Lower deck of a hexacopter's body: it ties six arm sockets together and carries the avionics. Origin mid-body, x to the nose; r is radius in mm.
- Sockets at 30° + k·60°: M4 at r 147 and 216.5, ±20 mm sideways; 4.9 mm latch pin at r 216.5; mouth at r 226; outward pull 2.0 kN each.
- Legs at 45° + k·90°: M5 at r 135 and 184.
- Payload: M5, 100 × 100. Autopilot: M3, 84 × 60.
- M3 clinch fasteners (4.2 mm holes): board 56 × 84; hull, r 194 at 12/74/106/180/254/294°; converters at 114/246/294°, (123, −12) and (169, +12).
- Grommets, 14 mm: r 98 at 0/66/114/180/246/294°.
- Rim fittings, r 191: M6 at 0/66°, M12 at 114°, M8 at 246°.
- Low mass, outdoor use, 100 a year.

The load is a pull in the plane of the deck, so a flat sheet does the work. I use 1.2 mm 6061-T6, laser cut and anodised. Four M4 screws share each socket's 2.0 kN, and 500 N on 4 × 1.2 mm is 104 MPa of bearing pressure, against a yield of 275.

The outline has a flat, about 53 mm wide between its rounded corners, at each arm and ends at r 225.5, so it stays 0.5 mm behind the socket's mouth. Straight edges join the flats.

Material goes where it carries little. Under each socket a 50 × 40 mm window lies between the two rows of screws, where the socket itself takes the pull. A 72 mm hole in the middle, six windows of 48 × 32 mm and one of 48 × 76 mm at the tail save more. Window corners have radii of 10 or 12 mm, so that the pull flows round them.

All holes are cut in the same pass, which keeps sockets, legs and payload true to each other.

CAD program (build123d, mm):

```python
"""Avionics deck."""

import math
from build123d import *

ARM_ANGLES = [30 + 60 * k for k in range(6)]
LEG_ANGLES = [45 + 90 * k for k in range(4)]
HUB_R = 226
CLEAR = {2.5: 2.7, 3: 3.4, 4: 4.5, 5: 5.5, 6: 6.6}
CLINCH_HOLE = 4.2  # for M3 self-clinching nuts and standoffs
HULL_SCREWS = [(194, a) for a in (12, 74, 106, 180, 254, 294)]  # radius and angle
SOCKET_L = 84
SOCKET_SCREW_X = (-9.5, 5 - SOCKET_L)
SOCKET_SCREW_Y = 20
SOCKET_SCREWS = [(x, s * SOCKET_SCREW_Y) for x in SOCKET_SCREW_X for s in (1, -1)]
LATCH_X = SOCKET_SCREW_X[0]
DECK_T = 1.2
DECK_END_W = 56
PDB_SCREWS = (56, 84)
BAYS = [0, 66, 114, 180, 246, 294]  # the free sectors between sockets and legs
GROMMET_R = 98
GROMMET_HOLE = 14
CONVERTER_BAYS = [246, 294, 114]
CONVERTER_R = 146
CONVERTER_SCREWS = [(-23, -12), (23, 12)]
RIM_R = 191
RIM_FITTINGS = [(BAYS[0], 6), (BAYS[1], 6), (BAYS[2], 12), (BAYS[4], 8)]  # angle and thread of both antennas, the payload socket and the safety switch
TRAY_POSTS = (84, 60)
LEG_TOP = (128, 644)  # radius and height
LEG_SCREW_X = (7, 56)
PAYLOAD_SQUARE = 100


def polar(radius, angle):
    return radius * math.cos(math.radians(angle)), radius * math.sin(math.radians(angle))


def turned(point, angle):
    """A point of the plan, turned about the middle of the craft."""
    return tuple(Vector(*point).rotate(Axis.Z, angle))[:2]


def grid(pitches):
    return [(sx * pitches[0] / 2, sy * pitches[1] / 2) for sx in (1, -1) for sy in (1, -1)]


def outline(corners, radius=0):
    """A polygon, its corners rounded."""
    twice_area = sum(a[0] * b[1] - a[1] * b[0] for a, b in zip(corners, [*corners[1:], corners[0]]))
    with BuildSketch() as sketch:
        Polygon(*(corners if twice_area > 0 else corners[::-1]), align=None)
        if radius:
            fillet(sketch.vertices(), radius)
    return sketch.sketch


def in_bay(angle, x, y=0):
    return turned((x, y), angle)


DECK_SOCKET_HOLES = [in_bay(a, HUB_R + x, y) for a in ARM_ANGLES for x, y in SOCKET_SCREWS]
LEG_HOLES = [in_bay(a, LEG_TOP[0] + x) for a in LEG_ANGLES for x in LEG_SCREW_X]
CONVERTER_HOLES = [in_bay(a, CONVERTER_R + x, y) for a in CONVERTER_BAYS for x, y in CONVERTER_SCREWS]
HULL_HOLES = [polar(*place) for place in HULL_SCREWS]


def deck_outline():
    """The outline, the sockets' screws and a window along each socket."""
    with BuildSketch() as sketch:
        add(outline([in_bay(a, HUB_R - 0.5, s * DECK_END_W / 2) for a in ARM_ANGLES for s in (-1, 1)], 6))
        with Locations(*DECK_SOCKET_HOLES):
            Circle(CLEAR[4] / 2, mode=Mode.SUBTRACT)
        with PolarLocations(HUB_R - SOCKET_L / 2 - 1, 6, ARM_ANGLES[0]):
            RectangleRounded(50, 40, 10, mode=Mode.SUBTRACT)
    return sketch.sketch


with BuildPart() as deck:
    with BuildSketch():
        add(deck_outline())
        Circle(36, mode=Mode.SUBTRACT)
        with PolarLocations(110, 6, ARM_ANGLES[0]):
            RectangleRounded(48, 32, 10, mode=Mode.SUBTRACT)
        with Locations((-158, 0)):
            RectangleRounded(48, 76, 12, mode=Mode.SUBTRACT)
        with Locations(*LEG_HOLES, *grid((PAYLOAD_SQUARE,) * 2), *[polar(HUB_R + LATCH_X, a) for a in ARM_ANGLES]):
            Circle(CLEAR[5] / 2, mode=Mode.SUBTRACT)
        with Locations(*grid(TRAY_POSTS)):
            Circle(CLEAR[3] / 2, mode=Mode.SUBTRACT)
        with Locations(*grid(PDB_SCREWS), *CONVERTER_HOLES, *HULL_HOLES):
            Circle(CLINCH_HOLE / 2, mode=Mode.SUBTRACT)
        with Locations(*[polar(GROMMET_R, a) for a in BAYS]):
            Circle(GROMMET_HOLE / 2, mode=Mode.SUBTRACT)
        for angle, thread in RIM_FITTINGS:
            with Locations(polar(RIM_R, angle)):
                Circle(thread / 2 + 0.25, mode=Mode.SUBTRACT)
    extrude(amount=DECK_T)

result = deck.part
```
